A bare wire, 0.1 mm thick and live at 7 V, rises from the body of an insect-sized robot to a light cell weighing 10 mg, which it shares with a second wire. Its lower end needs a support that holds it upright and keeps it off the conducting body. Heights are from the floor: the support can stand on a circuit board's edge at 7.7 mm and against a flat body web up to 8.95 mm; the body's top is at 9.1 mm; the wire starts at 8.2 mm and begins to bend just below 12 mm. Another conducting web ends 0.7 mm to one side of the wire's centreline. The shop will need 20 a year.

The support has to insulate, so I take woven glass-epoxy, 0.127 mm thick, and laser-cut a plain flat strip. That thickness is the gap between the bare wire and the web behind it.

The strip stands on the board's edge, which sets its height without measuring, and its back is glued to the web. It ends at 11.7 mm: 2.6 mm above the body, yet below the wire's first bend, so the wire lies flat on it for 3.5 mm and has a long glue line. The foot is 0.7 mm wide, which leaves about 0.3 mm to the neighbouring web and 0.3 mm of glass on each side of the wire. It widens to 0.85 mm at the top.

CAD program (build123d, mm):

```python
"""Mast post. Stands on the board's edge, and keeps a bare mast wire off the conducting spine.

Drawn lying flat: y is the height above the floor, x runs across the strip from the wire's centreline, and z is the thickness.
"""

from build123d import *

SPINE_Z = 8.2
WEB_WINDOW_H = 1.0
PIEZO = 0.127
GLASS = PIEZO
POST_W, POST_FOOT_W, POST_TOP = 0.85, 0.7, 11.7
BOARD_TOP = SPINE_Z - WEB_WINDOW_H / 2  # the board's top edge, level with the lower edge of the openings in the body's webs

with BuildPart() as part:
    with BuildSketch():
        Polygon((-POST_FOOT_W / 2, BOARD_TOP), (POST_FOOT_W / 2, BOARD_TOP), (POST_W / 2, POST_TOP), (-POST_W / 2, POST_TOP), align=None)
    extrude(amount=GLASS)

result = part.part
```
